At the tip of a forklift's 6 mm steel deck a slot, 92 mm wide and 98 mm long, is closed by a flush lid of 90 x 97 x 6 mm, and a part is needed under it to carry the lid and a sensor. From the deck's outer end face, on the centreline, the lid has M4 threads at x = ±30, 30 and 79 mm in; the sensor, 30 x 22 x 12 mm, hangs below with holes for M3 at x = ±10, 12 mm in, and looks out through the deck's end wall, whose inner face lies 5 mm in. If a carrier rests only on the deck's two ends, the lid may bear 2.5 kN; 200 are needed a year, for dry halls.

The lid must lie flush, so its support has to meet the deck's underside in one plane. A flat S235 plate of 130 x 112 mm does that. It laps under the deck by 19 mm at both sides and at the slot's inner end, enough for a weld, and reaches the end wall, to which it is welded too.

The load pushes the plate away from the deck, so it hangs on the welds along its outer edges and spans its whole 130 mm. With 2.5 kN spread over the lid's 90 mm, the moment is 2,500 x (130 / 4 - 90 / 8) = 53 N m. A 6 mm plate takes that with 79 MPa, a third of S235's yield, even without help from the lid, and it is the deck's own thickness.

Four plain 4.5 mm holes let the lid's screws in from below, so no heads stand on the deck. The sensor's two holes are tapped M3, and 6 mm of steel gives them full thread. Laser cutting suits the outline; the holes are finished after welding, and the plate is powder-coated.

The model, in OpenSCAD:

```openscad
// Tip shelf. The deck's outer end face lies at y = DECK_END, and the plate's underside at z = 0.

$fn = 96;

DECK_T = 6;
DECK_END = 1127;
EDGE_T = 5;
LID_HALF = 45;
LID_Y = 1030;
LID_HOLES = [for (x = [-30, 30], y = [1048, 1097]) [x, y]];
TIP_SENSOR_L = 22;
TIP_SINK = 1;
TIP_Y = DECK_END - TIP_SINK - TIP_SENSOR_L / 2;
TIP_HOLES = [for (x = [-10, 10]) [x, TIP_Y]];
CLEAR_M4 = 4.5;

// A convex outline through the corners [x, y, radius] of a right half and their mirror images.
module outline(corners) {
    hull()
        for (c = corners, side = [-1, 1])
            translate([side * (c[0] - c[2]), c[1]])
                circle(r = c[2]);
}

// Round holes at the points.
module holes(points, d) {
    for (p = points)
        translate(p)
            circle(d = d);
}

module plate() {
    near_r = 10;
    end_r = 5;
    linear_extrude(DECK_T)
        difference() {
            outline([
                [LID_HALF + 20, LID_Y - 20 + near_r, near_r],
                [LID_HALF + 20, DECK_END - EDGE_T - end_r, end_r]
            ]);
            holes(LID_HOLES, CLEAR_M4);
            holes(TIP_HOLES, 3);
        }
}

plate();
```
